- The part carries a scanning sensor at the front of a mobile robot and lets it be lowered out for exchange.
- Sensor: 60 × 60 mm, 56 high to its turret, 170 g, four M3 threads on 44 × 44 in its base.
- Datum: the sensor's axis, at the underside of the robot's 4 mm steel deck. The sensor's base lies on this level.
- The deck has a notch 60.4 mm wide, open to the front, that the sensor passes up through.
- M4 threads in the deck: 44 mm to each side of the axis.
- Access is from below only, by hand, through a hatch.
- Shocks of three times the weight at sills. The scan must stay level.
- 2,000 robots a year, one each.

With the sensor's base level with the deck's underside, a flat plate under the deck is enough: it bears on the deck at both sides and carries the sensor between. No bend can then tilt the scan.

The plate is 60 × 106 mm, laser-cut from 3 mm steel and zinc plated. It is as wide as the sensor and overlaps the deck by about 23 mm a side. Between screws 88 mm apart, 5 N bends it by less than 0.01 mm.

Two 4.5 mm holes take thumb screws, so no tool is needed in the bay. Four 3.4 mm holes take the sensor's screws from below. All have play, which does not matter: the notch squares the sensor, to 0.4 in 60 mm, or about 0.4 degree.

The part in FreeCAD (millimetres):

```python
"""Lidar plate. Hangs under the deck on two thumb screws; the deck's notch squares the lidar.

Drawn in the robot's frame, front at -x: the lidar's axis is at x = -200, y = 0, and the deck's underside at z = 244.
"""

import FreeCAD as App
import Part
from FreeCAD import Vector

SIDES = (-1, 1)
CLEAR = {3: 3.4, 4: 4.5, 5: 5.5, 6: 6.6}  # ISO 273 medium


def both_sides(points):
    return [(x, side * y) for x, y in points for side in SIDES]


def grid(x, y, along, across):
    return [(x + i * along / 2, y + j * across / 2) for i in SIDES for j in SIDES]


LIDAR_X, LIDAR_W = -200, 60
LIDAR_SCREW_Y = 44
DECK_Z = 244
PLATE_T = 3
LIDAR_SCREWS = both_sides([(LIDAR_X, LIDAR_SCREW_Y)])
LIDAR_FEET = grid(LIDAR_X, 0, 44, 44)


def plate(shape, z, t, *holes):
    """A flat piece; holes: (diameter, places)."""
    drills = [Part.makeCylinder(d / 2, t + 2, Vector(x, y, z - 1)) for d, places in holes for x, y in places]
    return shape.cut(drills)


half_y = LIDAR_SCREW_Y + 9
shape = Part.makeBox(LIDAR_W, 2 * half_y, PLATE_T, Vector(LIDAR_X - LIDAR_W / 2, -half_y, DECK_Z - PLATE_T))
corners = [e for e in shape.Edges if e.BoundBox.ZLength > PLATE_T / 2]
shape = shape.makeFillet(4, corners)

result = plate(shape, DECK_Z - PLATE_T, PLATE_T, (CLEAR[3], LIDAR_FEET), (CLEAR[4], LIDAR_SCREWS))
Part.show(result)
```
